The felling head holds the trunk with curved arms. This is the front one, swinging about a vertical pivot; two per machine, 20 a year.

Datum: pivot centre, x toward the tip, y away from the trunk.
- Pivot: 25 mm bolt shank.
- Drive post: a steel post with a 25 mm spigot is welded in at (81, −11). A link pushes on it with up to 37 kN to close the arm.
- Trunk side: a folded strip is welded along the edge through (135, −29), (223, −38), (332, −72) and (358, −91).
- Along the pivot there is 25.9 mm between the frame plate below and the next arm above.

The tip scrapes over bark, stones and frozen soil, and gets knocked when the operator misjudges. Nothing limits the outer side up to y = 60, except a crank shaft of 56 mm diameter that stands at (−47, 58), beside the pivot.

The arm is a flat hook, so one laser-cut plate does it. The stack leaves 25.9 mm, and 25.4 mm plate fills that with 0.5 mm for swinging. But rolled plate can come about 1 mm over its nominal thickness, and would then be some 0.5 mm too thick to go in. So a blank over 25.4 mm is ground down to that before the post and the strip go on, while both faces are still bare.

The link acts at most 82 mm from the pivot, so the arm sees up to 37 kN × 82 mm = 3 kN·m, and most of it at the post's hole. There the plate is about 61 mm deep less the 25 mm hole, which lies 6 mm off the middle toward the trunk side. That leaves some 11.8 cm³ and gives about 255 MPa. From there it tapers toward the tip, as the bending does.

S355 would carry that, but its tip would soon be burred and bent. Wear steel of 450 HB keeps its shape. The price is care in welding: the arm is preheated before the post and the strip go on.

The trunk side follows the strip's four points exactly, so the strip lies on the plate all along. Round the pivot about 21 mm of metal remains. The pivot hole is reamed to 25 mm, because it is a bearing.

The model, in build123d:

```python
"""Front gripper arm. Drawn in the felling head's plan, so the pivot's centre lies at GRIP_PIVOT and not at the origin."""

import functools
import math
from build123d import *

T25 = 25.4
WEAR = "wear steel 450 HB"
RAW = "#777578 paint"
GRIP_PIVOT = (155, 281)
FRONT_POST = (236, 270)
LINK_PIN = 25
FRONT_FACE = [(290, 252), (378, 243), (487, 209), (513, 190)]
PIECES = {}


def listed(title, entry):
    def register(make):
        make = functools.cache(make)
        make.title, PIECES[title] = title, entry
        return make
    return register


def made(title, material, finish, **more):
    return listed(title, {"folder": title.lower().replace(" ", "_").replace("-", "_"), "material": material, "finish": finish, **more})


def rounded_path(points, radii, closed):
    """Lines through the points, with an arc of its radius at each corner."""
    edges, corners = [], []
    for i, (p, r) in enumerate(zip(points, radii)):
        a, b = points[i - 1] - p, points[(i + 1) % len(points)] - p
        half = math.radians(a.get_angle(b)) / 2
        if not r or half > 1.5707 or not closed and i in (0, len(points) - 1):
            corners.append((p, None, p))
        else:
            a, b = a.normalized(), b.normalized()
            corners.append((p + a * (r / math.tan(half)), p + (a + b).normalized() * (r / math.sin(half) - r), p + b * (r / math.tan(half))))
    for i, (start, middle, end) in enumerate(corners):
        if middle is not None:
            edges.append(Edge.make_three_point_arc(start, middle, end))
        if (closed or i < len(corners) - 1) and ((after := corners[(i + 1) % len(corners)][0]) - end).length > 1e-6:
            edges.append(Edge.make_line(end, after))
    return edges


def upward(face):
    return face if face.normal_at().Z > 0 else -face


def outline(points, r=0):
    """A polygon with corner radius r; a point's third number is a radius of its own."""
    return upward(Face(Wire(rounded_path([Vector(p[0], p[1]) for p in points], [p[2] if len(p) > 2 else r for p in points], True))))


def disc(d, x=0, y=0):
    return Face(Wire.make_circle(d / 2, Plane((x, y, 0))))


def pierced(shape, *holes):
    """A sketch of the shape less its holes: (x, y, diameter), or windows given as faces."""
    with BuildSketch(mode=Mode.PRIVATE) as sketch:
        add(shape)
        if holes:
            add([disc(h[2], h[0], h[1]) if isinstance(h, tuple) else h for h in holes], mode=Mode.SUBTRACT)
    return sketch.sketch


@made("Front gripper arm", WEAR, RAW)
def make_front_gripper_arm():
    """A blank that is over 25.4 thick is ground down to that before anything is welded on, so that the arm keeps its play."""
    x, y = GRIP_PIVOT
    with BuildPart() as piece:
        extrude(pierced(outline([(x - 34, y - 34, 32), (215, y - 38, 60), *FRONT_FACE, (522, 208, 4), (492, 236, 40), (385, 284, 200), (240, 306, 200), (x - 34, y + 38, 32)]), (x, y, 25), (*FRONT_POST, LINK_PIN)), T25)
    return piece.part


result = make_front_gripper_arm()
```
